- Carries a wet cloth under the tail of a robot vacuum and follows the floor: 2 mm down, 3 mm up.
- Datum: floor under the robot's centre; y rearward, z up; mm.
- Cloth: 3 thick, below the plate, on the floor. Hook tape holds it to the plate's underside, so that it peels off for washing.
- Bin above, underside z 12, with two rubber grommets at (±70,108): bore 4.5, z 12 to 15. Above each is a room 6.2 across, up to z 23.
- Two coil springs, 8.1 inside, 7 long when fitted, press down with 1.1 N each at the grommets.
- Water drips from z 9.5 at (±24,66) and (±72,66). Nothing may rise above that level elsewhere than at the grommets.
- Plan: free from y 45 to the body's radius of 174.
- Owners pull it off by hand after each mopping. 100,000 a year.

The grommets can be guide, stop and catch at once if the pegs are shaped for it. Each peg's neck is 4.2 mm thick in the 4.5 mm bore. A shoulder at z 9 meets the rubber after 3 mm of rise, and a head at z 17 after 2 mm of drop. The head is 5.2 mm across, so a pull by hand draws it through the rubber. An 8.4 mm foot centres the spring and holds it: the spring is 8.1 mm inside, so its end coil grips the foot by 0.3 mm. A foot of 8.1 mm would give no grip, and the spring could drop off and be lost when the owner pulls the plate off and turns it over. The foot is straight for only 0.5 mm, about the height of the end coil. Above that it tapers at 45 degrees, so that the spring can be pushed on and its next coil doesn't catch when the plate rises.

The plate is 2 mm of ABS, 224 mm wide, and reaches back to 160 mm radius. Three ribs stiffen it. They are only 1.3 mm high: raised fully, they come to z 9.3, 0.2 mm under the drips.

Water falls through four 6 mm holes into a groove underneath, 204 mm long, which spreads it along the cloth's leading edge.

The necks are undercut, so the injection mould needs two slides.

CAD program (build123d, mm):

```python
"""Mop plate."""

from functools import cache
from build123d import *

DRAFT = 0.55
WALL = 2
BELLY_Z = 10
FLOOR_Z = BELLY_Z + WALL


def both(*points):
    """The points and their mirror images across the centre line."""
    return [(side * x, y) for x, y in points for side in (1, -1)]


DRIP_Y = 66
DRIPS = [(x, DRIP_Y) for x in (-72, -24, 24, 72)]
MOP_PEGS, MOP_Z, MOP_FLOAT, GROMMET_H = both((70, 108)), 5, (-2, 3), 3
PLANES = {"x": Plane.YZ, "y": Plane.XZ, "z": Plane.XY}
SUBTRACT = Mode.SUBTRACT


def rect(x0, x1, y0, y1, r=0):
    with BuildSketch() as s, Locations(((x0 + x1) / 2, (y0 + y1) / 2)):
        RectangleRounded(abs(x1 - x0), abs(y1 - y0), r) if r else Rectangle(abs(x1 - x0), abs(y1 - y0))
    return s.sketch


def rects(w, h, points, r=0):
    with BuildSketch() as s, Locations(*points):
        RectangleRounded(w, h, r) if r else Rectangle(w, h)
    return s.sketch


def discs(d, points=((0, 0),)):
    with BuildSketch() as s, Locations(*points):
        Circle(d / 2)
    return s.sketch


def slots(length, width, points=((0, 0),), turn=0):
    with BuildSketch() as s, Locations(*points):
        SlotOverall(length, width, rotation=turn)
    return s.sketch


def outline(points, r=0):
    """A polygon with all corners rounded, or those that have a radius as their third number."""
    corners = [p[:2] for p in points]
    clockwise = sum((b[0] - a[0]) * (b[1] + a[1]) for a, b in zip(corners, [*corners[1:], corners[0]])) > 0
    with BuildSketch() as s:
        Polygon(*(corners[::-1] if clockwise else corners), align=None)
        if r:
            fillet(s.vertices(), r)
        for x, y, radius in (p for p in points if len(p) > 2):
            fillet(s.vertices().sort_by_distance((x, y, 0))[0], radius)
    return s.sketch


def prism(sketch, start, end, axis="z", draft=DRAFT):
    """The sketch extruded from start to end, narrowing by the draft."""
    way = -1 if axis == "y" else 1
    solids = [extrude(face, abs(end - start), dir=(0, 0, 1), taper=draft, mode=Mode.PRIVATE).solid() for face in sketch.faces()]
    return [PLANES[axis].offset(way * start) * (s if way * (end - start) > 0 else s.mirror(Plane.XY)) for s in solids]


def boss(sketch, start, end, axis="z", draft=DRAFT):
    add(prism(sketch, start, end, axis, draft))


def pocket(sketch, start, end, axis="z", draft=DRAFT):
    add(prism(sketch, start, end, axis, draft), mode=SUBTRACT)


def slab(sketch, start, end, axis="z"):
    boss(sketch, start, end, axis, 0)


def hole(sketch, start, end, axis="z"):
    pocket(sketch, start, end, axis, 0)


def turned(profile, arc=None):
    """A profile of (radius, height) revolved about z: all round, or between two angles from the nose."""
    section = Plane.XZ * outline(profile)
    if arc:
        return revolve(section.rotate(Axis.Z, arc[0] - 90), Axis.Z, arc[1] - arc[0], mode=Mode.PRIVATE).solid()
    return revolve(section, Axis.Z, mode=Mode.PRIVATE).solid().rotate(Axis.Z, 90)


def mop_plan():
    return discs(2 * 160) & rect(-112, 112, 54, 170, 12)


@cache
def make_mop_plate():  # it floats on two headed pegs, which pull out of their grommets by hand
    under, shoulder, head = MOP_Z - WALL, FLOOR_Z - MOP_FLOAT[1], FLOOR_Z + GROMMET_H - MOP_FLOAT[0]
    peg = [(0, MOP_Z), (4.2, MOP_Z), (4.2, MOP_Z + 0.5), (3.5, MOP_Z + 1.2), (3.4, shoulder), (2.1, shoulder), (2.1, head), (2.6, head), (2.6, head + 0.6), (1.6, head + 2.6), (0, head + 2.6)]  # the spring's end coil, 8.1 inside, grips the foot
    with BuildPart() as p:
        slab(mop_plan(), under, MOP_Z)
        add([turned(peg).translate((*at, 0)) for at in MOP_PEGS])
        pocket(discs(3.6, MOP_PEGS), under, shoulder - 1.6)
        slab(rects(180, 1.6, [(0, y) for y in (58, 86, 122)]) + discs(9, DRIPS), MOP_Z, MOP_Z + 1.3)
        hole(discs(6, DRIPS), under, MOP_Z + 1.3)
        hole(slots(204, 3, [(0, DRIP_Y)]), under, under + 0.7)  # spreads the water across the cloth's leading edge
    return p.part


result = make_mop_plate()
```
